Between the cheeks of a robot's turret is a round hatch, 90 mm across, through which fitters reach the screws and cables below. It needs a lid.

- Seat: a machined pad 100 mm square, centred on the hatch.
- Four M4 threads, ±41 mm along the shoulder axis and ±40 mm front to back.
- When the upper arm leans fully forward it passes only about 4 mm above the seat at the lid's front edge.
- The lid keeps dust, dropped screws and fingers away from moving cables. It carries no working load.
- It is seen, and should match the painted castings.
- It is opened only for assembly and repair.
- Quantity: 300 a year.

The arm's path decides this part. With 4 mm of room at the front edge, a cast or ribbed lid is out, and a flat sheet is enough for a cover without load. I take 1.9 mm 5052, which leaves about 2 mm under the arm.

The plate is 98 mm square, 1 mm inside the pad all round, so it needs no fitting. It overlaps the 90 mm hatch by 4 mm at the middle of each side and by much more at the corners, where the screws are. The corners have a 6 mm radius.

The four holes are 4.5 mm for M4, on 82 x 80 mm. The screws need low heads, because they stand up into the same gap.

It is cut by laser, deburred and painted, with no bend and no machining.

CAD program (OpenSCAD, mm):

```openscad
// Saddle plate.

$fn = 96;

CLEAR = 4.5;  // M4
SADDLE_SIDE = 98;
SADDLE_T = 1.9;
SADDLE_CORNER = 6;
SADDLE_THREADS = [for (u = [-41, 41], v = [-40, 40]) [u, v]];

module pierced(length, width, corner, spots = [], d = 0) {
    difference() {
        offset(r = corner)
            square([length - 2 * corner, width - 2 * corner], center = true);
        for (spot = spots)
            translate(spot)
                circle(d = d);
    }
}

linear_extrude(height = SADDLE_T)
    pierced(SADDLE_SIDE, SADDLE_SIDE, SADDLE_CORNER, SADDLE_THREADS, CLEAR);
```
